- Job: connect a canard's shallow rear spar to the upper and lower skins, closing the canard's load-carrying box.
- Datum: x from the aircraft's centre line, z from the tilt axis.
- Spar: 6 mm thick, spanning z = −19 to 8. The part lies on its flat rear face.
- Skins, inside faces at this place: z about −22 and 11 at x = 660; −26 and 19 at x = 1,064. They curve slightly between.
- The box starts at x = 660. A rib closes it at x = 1,064.
- Another rib ends against the spar's front face at x = 800. It has M4 threads at z = −12 and 1, reached from behind through the spar.
- Load: 1,040 N of vertical shear at full fan thrust.
- Dry inside, with outdoor temperatures.
- 24 a year.

The spar misses each skin by about 3 mm at the inner end and by more further out, so it can't pass shear into them. A flat plate on its rear face can, with edges that follow both skins less a bond line of 0.1 mm at its rear face. The edges are cut square, though, and the upper skin drops toward the rear by 0.6 to 0.8 mm over the plate's 3 mm, so the glue there is up to 0.9 mm thick at the front face. It must be a paste epoxy that fills 1 mm, spread over the whole edge; a thin glue would hold only the rear part of it.

Thickness follows from the glued edge. At the inner end the plate is 32.4 mm high, so shear flow is 1,040 / 32.4 = 32 N/mm. Over a 3 mm edge that is about 10.7 MPa in the glue; a 1.5 mm plate would double it. The plate itself sees only 1,040 / (32.4 × 3) = 10.7 MPa on average.

I use 7075-T6, as for a spar, and laser-cut the outline, since the two long edges are curved and no face needs machining. Two 4.5 mm holes at x = 800 let M4 screws clamp web, spar and rib together. There are no lightening holes.

The model, in OpenSCAD:

```openscad
// Canard web.

$fn = 96;

SIDES = [1, -1];  // the rear and the front face of a web
CLEARANCE_4 = 4.5;
BOND = 0.1;  // bond line
CAMBER = 0.03;

// the canard: its tilt axis, its incidence and its sections [x, front, back, thickness]
AXIS_Y = 1046;
INCIDENCE = 1.5;
ROOT = [450, 590, 1172, 80];
SEAM = [1072, 807, 1246, 61];

BAY_REAR = 56;  // from the tilt axis to the feet of the drive that tilts the fan, behind
WEB = 2;
SPAR_T = 6;
BEARING_RIB_T = 8;
CANARD_WEB_T = 3;
FRAME_Y = AXIS_Y + BAY_REAR + WEB / 2;
BOX_X = 660;  // from here outward the web behind the shallow spar reaches both skins and closes the box
RIB_X = 800;
RIB_SCREW_Z = [-12, 1];  // heights of the screws into the canard's inner rib

SPAR_Y = FRAME_Y + (WEB + SPAR_T) / 2;
CANARD_WEB_Y = SPAR_Y + (SPAR_T + CANARD_WEB_T + BOND) / 2;
END_X = SEAM[0] - BEARING_RIB_T - BOND / 2;
STEPS = 48;
eps = 0.1;

function between(a, b, f) = a + (b - a) * f;

function steps(a, b, count) = [for (k = [0 : count]) a + (b - a) * k / count];

// Half the thickness of a wing of thickness 1, at the share u of its chord.
function foil(u) = 1.13 * sqrt(u) * (1 - u) * (1 + 0.42 * u);

function wing_section(x) = between(ROOT, SEAM, (x - ROOT[0]) / (SEAM[0] - ROOT[0]));

// Height of a point of the section at the root or the seam. The mean line crosses the tilt axis.
function foil_z(end, u, side) =
    let (
        front = end[1],
        chord = end[2] - end[1],
        y = front + chord * u,
        p = (AXIS_Y - front) / chord
    )
    side * (end[3] * foil(u) + BOND / 2)
        + 4 * CAMBER * chord * (u * (1 - u) - p * (1 - p))
        - (y - AXIS_Y) * tan(INCIDENCE);

// Height of the inside of the upper (side 1) or lower skin at x, in the wing's plane.
function wing_z(x, u, side) =
    between(foil_z(ROOT, u, side), foil_z(SEAM, u, side), (x - ROOT[0]) / (SEAM[0] - ROOT[0]));

// The inside of a skin over a web that stands at y, less the bond line.
function skin_height(x, y, thickness, side) =
    let (section = wing_section(x), front = section[1], back = section[2])
    side * (min([for (s = SIDES)
        side * wing_z(x, (y + s * thickness / 2 - front) / (back - front), side)]) - BOND * 0.8);

// The lower or the upper edge of a web, through the given stations.
function box_edge(xs, y, thickness, side) =
    [for (x = xs) [x, skin_height(x, y, thickness, side)]];

module rib_screw_holes() {
    for (z = RIB_SCREW_Z)
        translate([RIB_X, z, 0])
            cylinder(d = CLEARANCE_4, h = CANARD_WEB_T + 2 * eps, center = true);
}

// It takes the rear spar, which must pass a small hole in the belly, up to both skins.
module canard_web() {
    rotate([90, 0, 0])
        difference() {
            linear_extrude(height = CANARD_WEB_T, center = true)
                polygon(concat(
                    box_edge(steps(BOX_X, END_X, STEPS), CANARD_WEB_Y, CANARD_WEB_T, -1),
                    box_edge(steps(END_X, BOX_X, STEPS), CANARD_WEB_Y, CANARD_WEB_T, 1)
                ));
            rib_screw_holes();
        }
}

canard_web();
```
